An acetal pad carries the upper run of a robot's rubber track. Two M6 screws hold each pad, and tightened straight onto the plastic they would lose their grip as it creeps. Design the piece that goes between screw and pad.

- Datum: the pad's underside, which lies on a 6 mm plate.
- Hole in the pad: 10.2 mm up to 7 mm, then 17 mm up to the top.
- Screw: M6 × 30 cap screw, head 10 mm, tightened to about 6 kN. It passes the plate into a thread 14 mm deep.
- The pad must not lift off.
- Wet, muddy, washed with a hose.
- Four per robot, 80 a year.

The screw's force has to go from head to plate through metal. So this is a flanged sleeve in stainless steel, turned from bar, which needs no coating in the wet.

The shank is 10 mm across and 7 mm long, as deep as the pad's ledge. It stands on the plate, and the flange just reaches the plastic without squeezing it. Its chamfered foot, 9.4 mm across with a 6.6 mm bore, has 35 mm² of section: 6,000 / 35 = 171 MPa, below the steel's yield of about 205 MPa.

The flange is 16 mm, which fits the 17 mm hole and overlaps the ledge by 2.9 mm all round, so the pad can't lift. It is 5 mm thick. That makes 12 mm in all and leaves 30 − 12 − 6 = 12 mm of screw in the 14 mm thread.

The model, in FreeCAD:

```python
"""Skid sleeve."""

import FreeCAD as App
import Part
from FreeCAD import Vector

CLEAR = {3: 3.4, 4: 4.5, 5: 5.5, 6: 6.6, 8: 9, 10: 11, 12: 13.5}
LEAD_IN = 0.3


def lathe(points):
    """Revolves a profile of (radius, z)."""
    corners = [Vector(r, 0, z) for r, z in points]
    profile = Part.Face(Part.makePolygon(corners + corners[:1]))
    return profile.revolve(Vector(0, 0, 0), Vector(0, 0, 1), 360)


def stepped(z, steps, edge=LEAD_IN):
    """A shaft from z upward in steps of (diameter, end), with a lead-in at both ends."""
    points = []
    for d, end in steps:
        points += [(d / 2, z), (d / 2, end)]
        z = end
    (r0, z0), (r1, z1) = points[0], points[-1]
    return lathe([(0, z0), (r0 - edge, z0), (r0, z0 + edge), *points[1:-1], (r1, z1 - edge), (r1 - edge, z1), (0, z1)])


def make_skid_sleeve():
    # it takes the screw's preload off the acetal
    bush = stepped(0, [(10, 7), (16, 12)])
    return bush.cut(Part.makeCylinder(CLEAR[6] / 2, 12))


result = make_skid_sleeve()
Part.show(result)
```
